This part joins a milling spindle's housing to the rotary flange that tilts it. Measure from the tilting axis, with the housing's flat flank at depth 0 and the flange's face at 30 mm. The flange is 315.85 mm across, with M10 threads on a 280 mm circle at 8 and 24 degrees above and below the horizontal on each side, and 10 mm pins at top and bottom. The flank is 103 mm wide. It has M10 threads 45 mm to either side, at 22, 43, 64 and 85 mm below the axis, and 10 mm pins 45 mm to either side at 140 below. Cables leave the flange's 90 mm bore for a cap window 75 mm above the axis; two hoses, 8 and 4 mm, run down the flank's middle. A rubber plug, 28 mm wide and 13.5 mm thick, is glued to the flank round them, from 65 to 95 mm below the axis. A 4,000 N side force acts 650 mm below the axis, amid coolant. Twelve are needed a year.

The part is a thick disc with windows, so it is cast in iron, then turned and drilled.

- It is 340 mm across and 35 mm thick. A 316 mm recess, 5 mm deep, goes over the flange with 0.15 mm of play; the flange's two pins centre it.
- A 220 mm pocket, 11 mm deep, hides the 10 mm heads of the flank's screws under the flange and leaves 19 mm of iron beneath them.
- A 90 x 60 mm window leads the cables up to the cap. A second one, 60 x 62 mm, feeds the hoses into a groove 28 mm wide and 12 mm deep that runs down to the rim. The groove squeezes the rubber plug by 1.5 mm, which keeps the coolant from the cables.

On the flange, eight M10 screws hold 8 x 30 kN x 0.15 x 0.14 m = 5.0 kN m by friction, against 2.6. The flank's screws sit closer together and hold 8 x 30 x 0.15 x 0.05 = 1.8 kN m. The two pins there take the rest.

The model, in FreeCAD:

```python
"""Carrier hub."""

import math
import FreeCAD as App
import Part
from FreeCAD import Vector

BACK = Vector(0, 1, 0)
FRONT = Vector(0, -1, 0)
BOTH = (-1, 1)
CLEAR = {5: 5.5, 6: 6.6, 8: 9, 10: 11, 12: 13.5, 14: 15.5, 16: 17.5, 20: 22}  # ISO 273 medium holes
DOWEL_SLIP = 10.03
FLANGE_D = 316
FLANGE_PCD = 280
FLANGE_HOLES = [(s * FLANGE_PCD / 2 * math.cos(math.radians(a)), FLANGE_PCD / 2 * math.sin(math.radians(a))) for s in BOTH for a in (-24, -8, 8, 24)]
FLANGE_PINS = [(0, s * FLANGE_PCD / 2) for s in BOTH]
B_FACE = 145
PILOT = 5
CARRIER_W = 230
HUB_D = 340
HUB_POCKET = 220
HUB_FLOOR = B_FACE - 11
HUB_SCREWS = [(x * 45, z) for x in BOTH for z in (-22, -43, -64, -85)]
HUB_DOWELS = [(x * 45, CARRIER_W / 2, -140) for x in BOTH]
HOSE_Y = CARRIER_W / 2 + 6
HOSE_GROOVE = 28
HEAD_WAY = (90, 60, 20)
HEAD_WAY_Z = 75


def rounded(x, z, width, height, radius, front, back):
    """A block from front to back about (x, z), with its corners rounded in the front view."""
    box = Part.makeBox(width, back - front, height, Vector(x - width / 2, front, z - height / 2))
    return box.makeFillet(radius, [e for e in box.Edges if e.BoundBox.YLength > 1])


def holes(d, points, out, depth):
    """Holes sunk into a face that looks toward out. A tapped hole is drawn at its thread's diameter."""
    return [Part.makeCylinder(d / 2, depth, Vector(*p), -out) for p in points]


def make_carrier_hub():
    """The round plate between the tilting flange and the spindle's housing. The tilting axis is the y axis, with the housing's flank at y = 115 and the flange's face at y = 145; z points up"""
    front, back = CARRIER_W / 2, B_FACE + PILOT
    part = Part.makeCylinder(HUB_D / 2, back - front, Vector(0, front, 0), BACK)
    part = part.cut(holes(FLANGE_D, [(0, back, 0)], BACK, PILOT))
    part = part.cut(holes(HUB_POCKET, [(0, B_FACE, 0)], BACK, B_FACE - HUB_FLOOR))
    part = part.cut(rounded(0, HEAD_WAY_Z, *HEAD_WAY, front, back))  # cable way into the cap
    part = part.cut(rounded(0, -14, 60, 62, 20, front, back))  # for the hoses to the nose
    part = part.cut(Part.makeBox(HOSE_GROOVE, 2 * (HOSE_Y - front), HUB_D, Vector(-HOSE_GROOVE / 2, front, -HUB_D)))
    part = part.cut(holes(CLEAR[10], [(x, B_FACE, z) for x, z in FLANGE_HOLES + HUB_SCREWS], BACK, B_FACE - front))
    part = part.cut(holes(DOWEL_SLIP, HUB_DOWELS, FRONT, 20))
    part = part.cut(holes(DOWEL_SLIP, [(x, B_FACE, z) for x, z in FLANGE_PINS], BACK, 14))
    return part.removeSplitter()


result = make_carrier_hub()
Part.show(result)
```
